Design the front of a tracked ward robot's welded hull. Take the floor plate's front edge, at its underside, as datum: the side walls' outer faces are 234 mm apart, and a deck rests 187 mm up and needs support along the front. The tracks run outside the walls and reach 73 mm ahead; they should touch an obstacle first. Their front axles end in M8 nuts 29.5 mm ahead and 14 mm up, between 102 and 117 mm from the centreline. These shift 5 mm either way and must be reachable with a spanner from outside the hull. The front shows a 182 x 90 mm nameplate with half-round ends, centred 107 mm up and 13 mm to the robot's right, and a snap-in rocker switch for a 19.2 x 12.9 mm opening, 139 mm up and 81 mm to the left. Cooling air enters here, but spilled drinks must not. Yearly need: 20.

The axle nuts decide the profile. Below 45 mm the sheet steps back to the floor's edge, so both nuts stand in the open under a chin. Above it the face leans 14 degrees, with its lower edge 62 mm ahead of the floor, still behind the tracks.

One piece of 1.5 mm 5052-H32 with three folds gives lip, face, chin and lower wall. That leaves only the outer seams to weld. The 22 mm lip carries the deck.

Air comes in through eleven 30 x 4 mm slots in the chin, about 1,280 mm² in all. They face down, so a spill runs past them. The rocker's opening stands upright beside the nameplate. At each corner a 20 mm wide tab runs 4 mm below the chin. Behind each tab the chin is cut back to clear the fold, which leaves an opening of about 20 x 8.5 mm. It faces down too, and the pair adds some 340 mm² to the air inlet.

CAD program (CadQuery, mm):

```python
"""Nose. z = 0 is the ground and -y points ahead; the brief's datum lies at y = -170.5, z = 30."""

import math
import cadquery as cq

SIDES = (1, -1)  # the robot's left, then its right
SHEET, BEND_R, DECK_T = 1.5, 2, 1
HULL_W, FLOOR_Z, DECK_Z = 234, 30, 218
NOSE_Y, NOSE_LEAN, CHIN_Z = -197, 14, 75
STEP_Y = -172
LIP, RELIEF, CHIN_TAB = 22, 1.5, (20, 4)
HULL_X = HULL_W / 2
HULL_TOP = DECK_Z - DECK_T
CHIN_Y = NOSE_Y - (HULL_TOP - CHIN_Z) * math.tan(math.radians(NOSE_LEAN))
ROCKER_X, ROCKER_Z, ROCKER_HOLE = 81, 169, (19.2, 12.9)
VENT_L, VENT_W, VENT_PITCH = 30, 4, 12


def block(xs, ys, zs, plane="XY"):
    size = [abs(b - a) for a, b in (xs, ys, zs)]
    corner = (min(xs), min(ys), min(zs))
    return cq.Workplane(plane).transformed(offset=corner).box(*size, centered=False)


def faces_of_bend(points, t, r):
    """Both faces of a bent sheet, with their radii; the metal lies left of the points."""
    path = [cq.Vector(*p) for p in points]
    lefts = [cq.Vector(0, 0, 1).cross((b - a).normalized()) for a, b in zip(path, path[1:])]
    near, far = [], []
    for p, a, b in zip(path, [lefts[0], *lefts], [*lefts, lefts[-1]]):
        q, turn = p + (a + b) * (t / (1 + a.dot(b))), a.cross(b).z
        radii = (0, 0) if abs(turn) < 1e-6 else (r + t, r) if turn > 0 else (r, r + t)
        near.append((p.x, p.y, radii[0]))
        far.append((q.x, q.y, radii[1]))
    return near, far


def bent(points, width, t=SHEET, r=BEND_R):
    """A bent sheet with its profile in YZ, centred on x = 0."""
    near, far = faces_of_bend(points, t, r)
    corners = near + far[::-1]
    sheet = cq.Workplane("YZ").polyline([c[:2] for c in corners]).close().extrude(width / 2, both=True)
    for y, z, radius in corners:
        if radius:
            sheet = sheet.edges("|X").edges(cq.selectors.NearestToPointSelector((0, y, z))).fillet(radius)
    return sheet


def on_nose(x, z):
    lean = math.radians(NOSE_LEAN)
    return cq.Plane(
        origin=(x, NOSE_Y - (HULL_TOP - z) * math.tan(lean), z),
        xDir=(1, 0, 0),
        normal=(0, -math.cos(lean), math.sin(lean)),
    )


NOSE_LINE = [(NOSE_Y + LIP, HULL_TOP), (NOSE_Y, HULL_TOP), (CHIN_Y, CHIN_Z), (STEP_Y, CHIN_Z), (STEP_Y, FLOOR_Z)]

nose = bent(NOSE_LINE, HULL_W)

for s in SIDES:  # at each corner the face runs on below the chin, clear of its bend
    notch = (s * (HULL_X - CHIN_TAB[0] - RELIEF), s * HULL_X)
    tab = (s * (HULL_X - CHIN_TAB[0]), s * HULL_X)
    chin = on_nose(0, CHIN_Z)
    nose = (
        nose.cut(block(notch, (CHIN_Y, CHIN_Y + 10), (CHIN_Z, CHIN_Z + 2 * SHEET)))
        .cut(block(notch, (0, 6), (-2 * SHEET, 0), chin))
        .union(block(tab, (-CHIN_TAB[1], 6), (-SHEET, 0), chin))
    )

rocker = cq.Workplane(on_nose(ROCKER_X, ROCKER_Z)).rect(ROCKER_HOLE[1], ROCKER_HOLE[0]).extrude(-SHEET)

vents = (  # air inlets under the chin
    cq.Workplane("XY", origin=(0, (CHIN_Y + STEP_Y) / 2, CHIN_Z))
    .rarray(VENT_PITCH, 1, 11, 1)
    .slot2D(VENT_L, VENT_W, 90)
    .extrude(SHEET)
)

result = nose.cut(rocker).cut(vents)
```
